Design the plate from which a spraying drone's tank hangs. It also carries the pump and a cross tube for the spray heads. Origin at its centre, x along the cross tube, in mm.
- It hangs from four posts with M3 threads at (±48, ±90).
- The tank's cap is held from below by four M4 bolts at radius 23.5, at 45° to the axes, through a spacer ring 75 across.
- Worst load: 880 N downward on that ring, in a hard landing.
- The cross tube's clamps have M3 bolts at x ±100, y ±9.5.
- The pump's foot has M3 screws at (18, 52) and (18, 88), and the pump lies above the rear middle.
- A hose loops round the rear edge, so stay within a radius of 120.
- Every gram counts against flight time.
- Wet with corrosive spray.
- 500 a year.

The plate is a flat disc with holes, so it is laser cut from 6061-T6 sheet, tumbled and anodised. Its radius is 114 mm, which leaves 10 mm of metal outside the post holes.

Thickness comes from the landing. I treat the plate as a beam between front and rear posts. At y = 42 each side carries 440 N on a 48 mm lever, 21 N m, and the windows leave 116 mm of width. At 3.04 mm that is about 120 MPa. Sheet of 1.9 mm would see some 300 MPa, above the 275 MPa or so at which this alloy yields.

Five 48 mm windows take out 74 g: four beside the ring and one at the front. There is none at the rear middle, where the pump sits. They keep at least 16 mm from the tube clamps' holes and 22 mm from those of the posts. All M3 holes are 3.4 mm and the M4 holes 4.5 mm.

The part in CadQuery (millimetres):

```python
"""Carrier plate."""

import cadquery as cq

HEAVY = 3.04
M3_HOLE = 3.4
M4_HOLE = 4.5
CARRIER_R = 114
CARRIER_WINDOW_D, CARRIER_WINDOWS = 48, [(-73, 42), (-73, -42), (73, 42), (73, -42), (0, -82)]
POSTS = (96, 180)
BOOM_CLAMP_X = 100
BOOM_BOLT_Y = 9.5
PUMP_AT = (0, 70)
PUMP_FOOT_X = 18
PUMP_SCREWS = 36
NECK_BOLT_R = 23.5
PUMP_FOOT_AT = (PUMP_AT[0] + PUMP_FOOT_X, PUMP_AT[1])

result = (
    cq.Workplane("XY")
    .circle(CARRIER_R)
    .extrude(HEAVY)
    .faces(">Z")
    .workplane(origin=(0, 0, HEAVY))
    .pushPoints(CARRIER_WINDOWS)
    .hole(CARRIER_WINDOW_D)
    .polarArray(NECK_BOLT_R, 45, 360, 4)
    .hole(M4_HOLE)
    .rarray(*POSTS, 2, 2)
    .hole(M3_HOLE)
    .rarray(2 * BOOM_CLAMP_X, 2 * BOOM_BOLT_Y, 2, 2)
    .hole(M3_HOLE)
    .pushPoints([(PUMP_FOOT_AT[0], PUMP_FOOT_AT[1] + s * PUMP_SCREWS / 2) for s in (-1, 1)])
    .hole(M3_HOLE)
)
```
